- Carries three planet gears and turns the output shaft of a small gearbox.
- Datum: the output shaft's shoulder, z = 0, z toward the planets.
- Shaft stub: 6.52 mm across, 8.5 long from z = 0; knurled for the first 3.5 mm, ground beyond.
- At z = 0 lies a ball bearing. Only its inner ring, up to 12.4 mm across, may be touched.
- A fixed flange ends at z = 1.5, with an 18.5 mm hole. The shaft can move 0.4 mm toward it and tilts slightly under load.
- Ring teeth leave a 30.6 mm bore.
- Three dowel pins, 4.008 × 12 mm with 0.6 mm end chamfers, on radius 10.5 at 120°. Each carries a 0.5 mm washer and a 6 mm planet. A thrust disc at z = 15.5 must not touch the pins. The sun starts at z = 9.35.
- 3.5 Nm, thus 111 N across each pin at z = 12.35.
- Greased for life; 20,000 a year.

All the torque passes through press fits, so I use 42CrMo4, turned from quenched and tempered bar. Bore and pin holes are reamed in one set-up, which lets the planets share the load.

The 6.5 mm bore grips the stub by 0.02 mm. The ground part alone holds about 10 Nm at nominal fit and 0.12 friction, against 3.5 Nm.

A hub 12.2 mm across and 2.3 mm long bears on the inner ring and keeps the 29 mm disc 0.8 mm off the flange. That gap covers end play and tilt. The disc is 6.4 mm thick, so its back ends at z = 8.7 and leaves the planets 0.3 mm of float.

Each pin hole is 5.6 mm deep with a floor that sets the pin's height: its tip stays 0.4 mm short of the thrust disc. A 2 mm vent lets the air out. The last 0.5 mm is only drilled, at 3.85 mm, since the pin's chamfer lies there.

The part in build123d (millimetres):

```python
"""Carrier. The shaft goes in from the hub's side up to its shoulder, the pins from the planets' side down to vented floors."""

from build123d import *

SEAM = 0.2
CORNER_R = 0.2
MODULE = 0.5
SUN_TEETH, PLANET_TEETH, PLANET_ANGLES = 21, 21, (0, 120, 240)
PIN_R = MODULE * (SUN_TEETH + PLANET_TEETH) / 2
BORE_CHAMFER = 0.3
CARRIER_D, CARRIER_T, HUB_D, HUB_L = 29, 6.4, 12.2, 2.3  # the hub keeps the disc off the flange when a pull takes up the end play
PIN_HOLE, PIN_DRILL, PIN_DEPTH, PIN_VENT, REAM_SHORT = 3.99, 3.85, 5.6, 2, 0.5  # each pin stops on its hole's floor
STUB_D = 6.5


def outline(plane, *corners):
    """A closed sketch on the plane: corners as (u, v) or (u, v, fillet radius)."""
    with BuildSketch(plane) as sketch:
        with BuildLine():
            Polyline([c[:2] for c in corners], close=True)
        make_face()
        for u, v, radius in (c for c in corners if len(c) == 3):
            fillet(sketch.vertices().sort_by_distance((u, v))[0], radius)
    return sketch.sketch


def section(*corners):
    """Half section to revolve about z: corners as (diameter, z) or (diameter, z, fillet radius)."""
    return outline(Plane.XZ, *[(d / 2, *rest) for d, *rest in corners])


def rims(builder, *circles):
    """The circular edges about z at each (diameter, z)."""
    return [e for e in builder.edges().filter_by(GeomType.CIRCLE) for d, z in circles
            if abs(2 * e.radius - d) < 1e-3 and (e.arc_center - Vector(0, 0, z)).length < 1e-3]


def around(r, angles, z=0):
    return [Rot(0, 0, a) * Pos(r, 0, z) for a in angles]


top = HUB_L + CARRIER_T
with BuildPart() as carrier:
    revolve(section((STUB_D, 0), (HUB_D, 0), (HUB_D, HUB_L, CORNER_R), (CARRIER_D, HUB_L), (CARRIER_D, top), (STUB_D, top)), Axis.Z)
    chamfer(rims(carrier, (STUB_D, 0)), BORE_CHAMFER)
    chamfer(rims(carrier, (CARRIER_D, HUB_L), (CARRIER_D, top)), SEAM)
    with Locations(around(PIN_R, PLANET_ANGLES, top)):
        CounterSinkHole(PIN_HOLE / 2, PIN_HOLE / 2 + BORE_CHAMFER, depth=PIN_DEPTH - REAM_SHORT, counter_sink_angle=90)
        CounterBoreHole(PIN_VENT / 2, PIN_DRILL / 2, PIN_DEPTH)

result = carrier.part
```
